- Carries a long spray lance under a drone's cage floor. Two are used, 107 mm apart along the lance.
- Datum: the lance's axis; distances across it, in mm.
- Lance tube: 20 outside.
- The floor is a 3 mm aluminium plate whose underside is 19 above the axis. It has 4.5 holes at ±14.5 and ±90.
- The floor itself hangs from the landing gear at ±139 and is too thin to carry the lance between those points.
- A lower jaw closes round the tube, with M4 screws rising at ±14.5.
- Worst load: 686 N up or down at the tube, from a 50 N knock at the lance's tip.
- Wet, with vibration.
- 240 a year.

The real task is to carry force sideways to where the floor hangs. So the saddle is a beam as well as a clamp: it reaches ±97 mm and lies flat against the floor.

Bending is greatest near the tube, so the arms are 13 mm deep there and taper to 5 mm at their ends. Above the tube 9 mm is left: at most 343 N × 139 mm over 189 mm³, about 250 MPa. The outer screws are the weak place: 343 N × 49 mm on a section 5.7 mm deep, less an M4 hole, gives about 310 MPa. That would yield 6061, so I choose 7075-T6.

The saddle is 14 mm wide. Its half bore stops 0.5 mm short of the axis, so the jaws grip the tube before they meet. The M4 threads at ±14.5 run right through and take the floor's screws from above and the jaw's from below.

It is milled from one side, faced, and drilled in a jig.

The model, in CadQuery:

```python
"""Boom saddle. Carries lance, hose and battery out to the ears of the cage's floor."""

import cadquery as cq

FLOOR_Z = 405
BOOM_Z = 386
BOOM_D = 20
BOOM_CLAMP_X = 14.5
BOOM_CLAMP_W = 14
BEAM_END, BEAM_SCREW_X, BEAM_DEPTHS = 97, 90, (13, 5)  # each saddle spans the cage as a beam
BOTH = (1, -1)


def mirrored(half):
    return [*half, *[(-x, y) for x, y in reversed(half)]]


CLAMP_GAP = 0.5
BOOM_CLAMP_H = FLOOR_Z - BOOM_Z
BOOM_SADDLE_BORES = [(s * x, 0) for x in (BOOM_CLAMP_X, BEAM_SCREW_X) for s in BOTH]
flank = [(19, BOOM_CLAMP_H - BEAM_DEPTHS[0]), (BEAM_END, BOOM_CLAMP_H - BEAM_DEPTHS[1]), (BEAM_END, BOOM_CLAMP_H)]

clamp = (
    cq.Workplane("XZ")
    .polyline(mirrored([(19, CLAMP_GAP), *flank]))
    .close()
    .extrude(BOOM_CLAMP_W / 2, both=True)
)

# The inside corners, which keep the cutter's radius.
x, z = flank[0]
clamp = (
    clamp.edges("|Y")
    .edges(cq.selectors.BoxSelector((-x - 1, -1, z - 1), (x + 1, 1, z + 1)))
    .fillet(4.1)
)

boom = cq.Workplane("XZ").circle(BOOM_D / 2).extrude(BOOM_CLAMP_W, both=True)
clamp = clamp.cut(boom)

clamp = (
    clamp.faces(">Z")
    .workplane(origin=(0, 0, BOOM_CLAMP_H))
    .pushPoints(BOOM_SADDLE_BORES)
    .hole(4)
)

result = clamp
```
